One side of a robot's wrist turns on a gear unit; the other needs a journal in a ball bearing, which is this part. The datum is the wrist's flat side, with the axis square to it. The wrist has a 40 mm H7 bore there and M4 threads, 9 deep, on a 50 circle at 60, 120, 240 and 300°. The bearing is 60 × 78 × 10 and lies from 8 to 18 mm out from that side. Its inner ring must sit tight on the journal; its outer ring slides in the forearm. Two motor leads pass through the middle in a rubber bush made for a 28 mm hole, 8 long. Screw heads must not stand out, because the leads coil just outside. The journal swings ±130° and carries up to 300 N across its axis. It works under a cover. We make 300 a year.

The bearing's seat has to run true to the wrist's bore. So seat and spigot are turned in one chucking, from C45, and the part is then drilled and blackened.

The spigot is 39.96 mm, 3 long. The seat is 60.012 mm, a light press fit for the inner ring, and 18 long. It ends in a collar of 65 mm, 3 thick, against which the bearing is pressed from the wrist's side. That puts the ring at 8 to 18 mm.

The 28 mm bore lets the leads through and grips their bush. Four M4 screws sit in counterbores 8 mm wide and deep, so their heads are sunk.

Those counterbores are the tight spot: at 25 mm radius they leave 30 − 29 = 1 mm of wall under part of the seat. Steel is chosen with that in mind, and the bearing's fit there should be checked on the first pieces.

The model, in FreeCAD:

```python
"""Wrist journal."""

import math
import FreeCAD as App
import Part
from FreeCAD import Vector

LEAD_IN = 0.6  # chamfer on seats and spigots
SLIP = 0.04  # what a spigot is under its bore
CLEAR = {3: 3.4, 4: 4.5, 5: 5.5, 6: 6.6, 8: 9, 10: 11, 16: 18}

BEARING, BEARING_Y = (60, 78, 10), 44  # 6812
WRIST_Y = 36
WRIST_EYE = 40
JOURNAL_PCD = 50
JOURNAL_BORE = 28


def polar(r, angle):
    return r * math.cos(math.radians(angle)), r * math.sin(math.radians(angle))


def circle_of(pcd, angles):
    return [polar(pcd / 2, a) for a in angles]


def broken(outline):
    """The outline with a chamfer at each corner that carries a third number."""
    points = []
    for before, (r, z, *size), after in zip(outline[-1:] + outline[:-1], outline, outline[1:] + outline[:1]):
        for other in (before, after) if size else ():
            share = size[0] / math.dist((r, z), other[:2])
            points.append((r + (other[0] - r) * share, z + (other[1] - z) * share))
        points += [] if size else [(r, z)]
    return points


def spun(outline):
    """An outline of (radius, height), revolved about Z."""
    points = [Vector(r, 0, z) for r, z in broken(outline)]
    profile = Part.Face(Part.makePolygon(points + points[:1]))
    return profile.revolve(Vector(0, 0, 0), Vector(0, 0, 1), 360)


def drills(spots, d, top, depth):
    """Cutters for holes that go down from the height top."""
    return [Part.makeCylinder(d / 2, depth, Vector(x, y, top - depth)) for x, y in spots]


C = LEAD_IN
JOURNAL_L = BEARING_Y + BEARING[2] - WRIST_Y
JOURNAL_OUTLINE = [(JOURNAL_BORE / 2, -3, 1), ((WRIST_EYE - SLIP) / 2, -3, C), ((WRIST_EYE - SLIP) / 2, 0), (BEARING[0] / 2 + 0.006, 0, C), (BEARING[0] / 2 + 0.006, JOURNAL_L),
                   (BEARING[0] / 2 + 2.5, JOURNAL_L), (BEARING[0] / 2 + 2.5, JOURNAL_L + 3, C), (JOURNAL_BORE / 2, JOURNAL_L + 3, 2)]
JOURNAL_SPOTS = circle_of(JOURNAL_PCD, (60, 120, 240, 300))

heads = drills(JOURNAL_SPOTS, 8, JOURNAL_L + 3, 8)
screws = drills(JOURNAL_SPOTS, CLEAR[4], JOURNAL_L - 5, JOURNAL_L - 5)

result = spun(JOURNAL_OUTLINE).cut(heads).cut(screws)
Part.show(result)
```
